Two suspension rockers, one on each side of a 500 kg yard robot, swing on a common cross shaft. Design that shaft.

Distances are from the robot's centre plane, the same on both sides:
- The chassis holds the shaft in bores of 35.08 mm, from 142 to 160 mm. An M8 set screw in each stops it from turning.
- Each rocker has two bronze bushes, 35 H7, from 183 to 213 and from 273 to 303 mm.
- An 8 mm thick washer under an M10 x 25 bolt retains each rocker, with 0.5 mm of end play.
- At rest a wheel loads the rocker with 1.1 kN at 350 mm, and a castor with 0.56 kN at 292 mm. Jolts treble this.
- The rockers swing 5 degrees each way, slowly, in damp air.
- For service the shaft is drawn out to one side.
- Three a year.

Bending sets the material. At the chassis bore the moment is 1.1 x 190 + 0.56 x 132 = 283 Nm. A 35 mm section has a modulus of 4,190 mm3, so that gives 68 MPa at rest and about 200 in a jolt. Hardened shaft stock carries this and also resists wear in the bronze.

Because it must draw out sideways through every bore, it keeps one diameter from end to end, with no shoulders or grooves. It is ground 0.06 mm under 35 for a running fit in the bushes, and oiled.

The length follows from the end play: 303.5 mm each way, 607 in all, so that the washers clamp on the shaft's ends and not on the rockers. Each end is faced, chamfered by 1 mm to enter the bushes, and tapped M10. The thread is 26 mm deep, as the bolt reaches 17 mm in.

The part in OpenSCAD (millimetres):

```openscad
// Rocker shaft.

$fn = 96;

SHAFT_D = 35;
SHAFT_PLAY = 0.06;
ROCKER_X = 285;
ROCKER_T = 15;
SHAFT_TAP = 26;
BUSH = [44, 30, 54, 3];
END_PLAY = 0.5;
SHAFT_END = ROCKER_X + ROCKER_T + BUSH[3] + END_PLAY;
eps = 0.01;

// A hole down from the origin, open at the top.
module hole(d, depth) {
    translate([0, 0, -depth])
        cylinder(d = d, h = depth + eps);
}

// A body of revolution about z from [radius, z] points.
module turned(profile) {
    rotate_extrude()
        polygon(profile);
}

r = (SHAFT_D - SHAFT_PLAY) / 2;

difference() {
    turned([
        [0, -SHAFT_END],
        [r - 1, -SHAFT_END],
        [r, 1 - SHAFT_END],
        [r, SHAFT_END - 1],
        [r - 1, SHAFT_END],
        [0, SHAFT_END]
    ]);
    for (end = [0, 180])
        rotate([end, 0, 0])
            translate([0, 0, SHAFT_END])
                hole(10, SHAFT_TAP);
}
```
